A hand lever locks a folding drone arm by an over-centre link. Four per aircraft, 80,000 a year.

- Datum: the lever's pivot axis. x runs along the shut lever; "out" is away from the arm.
- Pivot: 8 mm bolt across two cheeks whose inner faces are 58 mm apart.
- Link: 6.35 mm hexagon on an 8 mm cross pin, 25 mm long, at x = 96. It runs back to a lug at x = 26 that is 17 mm wide and stands 11.4 mm out from the lever's line.
- Arm: its round sleeve comes within 8 mm of the lever's line, on the inner side. A rib on it at x = 82 meets the lever's rim 7.5 mm inward and stops the lever just past dead centre.
- A magnet of 4 × 2 mm must face the arm at x = 70, 8 mm off the middle and 7.5 mm inward.
- A spring hook is screwed on at x = 113, against a face 12.2 mm out.
- Loads: 800 N of pull between the two pins, somewhat more at dead centre; up to 100 N by hand at the tip.
- Gloves, mud, spray chemicals.

The lever has to lie over link and lug and pull on both pins evenly. That makes it a channel, open toward the arm, with the link inside. Die-cast A380 forms it with a draw straight out of the channel. Only the two 8.1 mm pin holes are drilled, across both walls in one jig, so that they line up.

At the pivot it is 57.4 mm wide and nearly fills the 58 mm between the cheeks, which guide it. By the link pin it narrows to 25.2 mm at the rim and 24.8 mm at the pin's own height, so the 25 mm pin reaches through both walls. With 2.8 mm walls, 800 N presses the holes with 800 / (2 × 2.8 × 8) = 18 MPa.

The roof's inner face at 12.2 mm clears the lug by about 0.8 mm and seats the hook. A small post carries the magnet in a pocket at the rim. Beyond the link pin the walls are cut back on the arm's side, so gloved fingers get under the tip, 128 mm from the pivot.

The part in CadQuery (millimetres):

```python
"""Latch lever. A channel, open toward -z; its pins lie along y."""

import cadquery as cq

DRAFT = 1.0
CORE_DRAFT = 2.0
CLEAR = {3: 3.4, 4: 4.5, 5: 5.5, 6: 6.6, 8: 8.2}
PIN_D = 8
BRACKET_GAP = 58
LEVER_ARM = 96
LEVER_RIM = 7.5
LEVER_BACK = 15
LEVER_WALL = 2.8
LEVER_FORM = [(-9, 28.7), (10, 28.7), (62, 12.6), (106, 12.6), (128, 10)]
HOOK_SCREW = 113
MAGNET_AT = (70, 8)
LATCH_MAGNET = (4, 2)


def plan(inset, past):
    half = [(x, y - inset) for x, y in LEVER_FORM]
    half[0] = (half[0][0] - past, half[0][1])
    half[-1] = (half[-1][0] + past, half[-1][1])
    corners = [(x, -y) for x, y in half] + half[::-1]
    return (
        cq.Sketch()
        .polygon(corners + corners[:1])
        .vertices("not (<X or >X)")
        .fillet(20)
        .reset()
        .vertices("<X")
        .fillet(2)
        .reset()
        .vertices(">X")
        .fillet(5)
        .reset()
    )


rim = cq.Workplane("XY", origin=(0, 0, -LEVER_RIM))

lever = (
    rim.placeSketch(plan(0, 0))
    .extrude(LEVER_RIM + LEVER_BACK, taper=1.5)
    .faces(">Z")
    .edges()
    .fillet(1.2)
)

core = rim.placeSketch(plan(LEVER_WALL, 8)).extrude(
    LEVER_RIM + LEVER_BACK - LEVER_WALL, taper=CORE_DRAFT
)
lever = lever.cut(core)

# finger room
room = [
    (LEVER_ARM + 7, -LEVER_RIM - 1),
    (LEVER_ARM + 40, -LEVER_RIM - 1),
    (LEVER_ARM + 40, 9),
    (LEVER_ARM + 18, 7),
]
room_profile = cq.Sketch().polygon(room + room[:1]).vertices(">>X[1]").fillet(6).reset()
lever = lever.cut(
    cq.Workplane("XZ").placeSketch(room_profile).extrude(20, both=True)
)

nest = (MAGNET_AT[0], -MAGNET_AT[1])
lever = lever.union(
    cq.Workplane("XY", origin=(0, 0, LEVER_BACK - LEVER_WALL))
    .center(*nest)
    .circle(7.8 / 2)
    .extrude(LEVER_WALL - LEVER_BACK - LEVER_RIM, taper=DRAFT)
)
lever = lever.cut(
    cq.Workplane("XY", origin=(0, 0, -LEVER_RIM))
    .center(*nest)
    .circle((LATCH_MAGNET[0] + 0.3) / 2)
    .extrude(LATCH_MAGNET[1], taper=3)
)
lever = lever.cut(
    cq.Workplane("XY", origin=(0, 0, LEVER_BACK))
    .center(HOOK_SCREW, 0)
    .circle(CLEAR[3] / 2)
    .extrude(-LEVER_WALL, taper=-3)
)
lever = lever.cut(
    cq.Workplane("XZ")
    .pushPoints([(0, 0), (LEVER_ARM, 0)])
    .circle((PIN_D + 0.1) / 2)
    .extrude(BRACKET_GAP, both=True)
)

result = lever
```
